At each end of a tilt actuator, an eye 20 mm wide with a 6 mm bore sits between two lugs, each 5 mm thick, 21 mm apart and reamed to 6 mm. What joins them must carry 750 N across its axis, let the upper eye turn by about 47° against its lugs, and come out for service with hand tools, outdoors and in disinfectant mist. Twenty are needed a year.

A headed pin with a clip goes in from one side and comes out without a press. It is turned from 303 stainless, which cuts cleanly and needs no plating that would wear off as the eye turns.

The shank is 5.96 mm, a free fit in the 6 mm bores. In double shear it sees 750/(2 x 27.9) = 13 MPa. Bending governs: with the load spread over the eye, the moment is 375 N x 8 mm = 3 N m, or about 144 MPa, which 303 bears.

Lugs and gap add up to 31 mm. The groove for a 5 mm E-clip starts at 31.7 mm, so the joint isn't pinched, and 3 mm of shank beyond it backs the clip. The head is 10 mm across and 2.5 mm thick. A 0.6 mm chamfer leads the pin through the three bores.

The part in FreeCAD (millimetres):

```python
"""Clevis pin."""

import FreeCAD as App
import Part
from FreeCAD import Vector

LUG_T = 5
CLEVIS_GAP = 21
PIN_D = 6


def spun(profile):
    """Revolves a list of (radius, z) about z."""
    points = [Vector(r, 0, z) for r, z in profile]
    face = Part.Face(Part.makePolygon(points + [points[0]]))
    return face.revolve(Vector(0, 0, 0), Vector(0, 0, 1), 360)


PIN_R, PIN_HEAD, PIN_GRIP = PIN_D / 2 - 0.02, (10, 2.5), CLEVIS_GAP + 2 * LUG_T
PIN_END, PIN_GROOVE = PIN_GRIP + 4.5, (PIN_GRIP + 0.7, 0.75, 5)  # for DIN 6799 5


def grooved_end(r, groove, end):
    start, width, d = groove
    return [(r, start), (d / 2, start), (d / 2, start + width), (r, start + width), (r, end - 0.6), (r - 0.6, end), (0, end)]


d, t = PIN_HEAD
result = spun([(0, -t), (d / 2, -t), (d / 2, 0), (PIN_R, 0), *grooved_end(PIN_R, PIN_GROOVE, PIN_END)])
Part.show(result)
```
